The robot's gripper has two flat aluminium fingers that close parallel to each other under water. Each needs a gripping surface.

Measured from its root end, a finger is 80 mm long. It is 50 mm wide up to 26 mm, then tapers to 20 mm at the tip, with a 30 mm radius where the taper starts and 6 mm at the tip's corners. Two M4 countersunk screws sit in the gripping face at 21 mm, 11 mm either side of the middle, with 9 mm heads; we must get at them. Two through holes on the middle line, 8 mm at 46 and 6 mm at 66, should stay open.

A finger presses with 65 N, 89 at peak. Together they hold things that weigh 35 N in water, some of them slippery. Four a year, pool and sea.

Two faces share the 35 N, so at 65 N each they need a friction of 35 / 130 = 0.27. Bare wet aluminium can't be trusted for that, so the surface is rubber. NBR stands sea water and traces of oil.

With four a year, a flat pad laser-cut from sheet and bonded on beats any moulding. It is 1.5 mm thick, enough to give a little round an edge and thin enough not to roll under side load.

The outline follows the finger's taper and tip radii, so no lip overhangs to be peeled off. It begins 28 mm from the root, 2.5 mm beyond the screw heads, and the finger can be changed without touching the bond. The two holes repeat those of the finger.

About 1700 mm² remain for the glue. Half the payload, 18 N, loads it with only 0.01 MPa in shear.

The part in OpenSCAD (millimetres):

```openscad
/* Grip pad. x runs toward the tip, from 12 mm off the finger's root end; z runs from the gripping face to the bonded one. */

$fn = 96;

finger_x = [-12, 68];
finger_h = [50, 20];
finger_holes = [[34, 8], [54, 6]];  // x, diameter
grip_pad_x = 16;
grip_pad_t = 1.5;

function unit(v) = v / norm(v);

// Arc of radius r that rounds the corner "here" of a convex, counterclockwise outline.
function rounded_corner(before, here, after, r, steps = 24) =
    let (
        u = unit(before - here),
        v = unit(after - here),
        half = acos(u * v) / 2,
        centre = here + unit(u + v) * r / sin(half),
        start = atan2(u.x, -u.y),
        sweep = 180 - 2 * half
    )
    [for (i = [0 : steps])
        let (angle = start + sweep * i / steps)
        centre + r * [cos(angle), sin(angle)]];

// A closed outline through [x, y, corner radius].
module profile(points) {
    n = len(points);
    xy = [for (p = points) [p.x, p.y]];
    polygon([for (i = [0 : n - 1])
        each rounded_corner(xy[(i + n - 1) % n], xy[i], xy[(i + 1) % n], points[i][2])]);
}

module finger_outline(start) {
    a = finger_x[0];
    b = finger_x[1];
    root = finger_h[0];
    tip = finger_h[1];
    difference() {
        profile([
            [a, -root / 2, 3], [14, -root / 2, 30], [b, -tip / 2, 6],
            [b, tip / 2, 6], [14, root / 2, 30], [a, root / 2, 3]
        ]);
        translate([start - (b - a), -root])
            square([b - a, 2 * root]);
        for (hole = finger_holes)
            translate([hole[0], 0])
                circle(d = hole[1]);
    }
}

module grip_pad() {
    linear_extrude(height = grip_pad_t)
        finger_outline(grip_pad_x);
}

grip_pad();
```
